This is the fixed housing in which an airship's nose-wheel fork turns when the pilot steers.

- A steel stem of 50 mm turns inside it by 30° each way, in two plastic bushes, one pressed into each end.
- Each bush is 60.08 mm outside, enters 26 mm deep and has a rim 68 mm wide and 4 mm thick, which lies on the end face.
- The bushes' rims seat 320 mm apart.
- Datum: the lower end. A steel beam with a flat face 80 mm high holds it from the back, its centre 117 mm up.
- The wheel's axle is 273 mm below the datum.
- Loads at the axle: 6.8 kN upward, which arrives through the lower rim, with 2 kN aft.
- Mud and rain; bushes replaceable.
- One is needed.

The aft load tips the stem. With bush centres 294 mm apart, the lower bush takes 2 × (286 + 294) / 294 = 3.9 kN and the upper one 1.9 kN. The upper force bends the tube hardest, at the beam's top edge some 150 mm below it: 290 N·m. Tube of 65 × 3.5 mm sees 30 MPa there.

I saw it to 320 mm from S355, which welds to the beam. Drawn tube isn't round enough for a press fit, so both ends are bored to 60 mm, 27 mm deep. The extra millimetre keeps the bush from touching bottom before its rim seats. Between the seats the bore stays at 58 mm, clear of the stem.

Boring leaves a 2.5 mm wall, and so a ring of 491 mm² under the lower rim. The 6.8 kN presses the plastic there with 14 MPa, which is acceptable. The seats stay free of paint to keep their size.

The model, in CadQuery:

```python
"""Head tube."""

import cadquery as cq

HEAD_TUBE = ("tube", 65, 65, 3.5)
HEAD_LENGTH = 320
BUSH_SEAT = 60
BUSH_LENGTH = 26

kind, w, h, wall = HEAD_TUBE

result = (
    cq.Workplane("XY")
    .circle(w / 2)
    .circle(w / 2 - wall)
    .extrude(HEAD_LENGTH)
)

for z in (0, HEAD_LENGTH):
    seat = (
        cq.Workplane("XY", origin=(0, 0, z))
        .circle(BUSH_SEAT / 2)
        .extrude(BUSH_LENGTH + 1, both=True)
    )
    result = result.cut(seat)
```
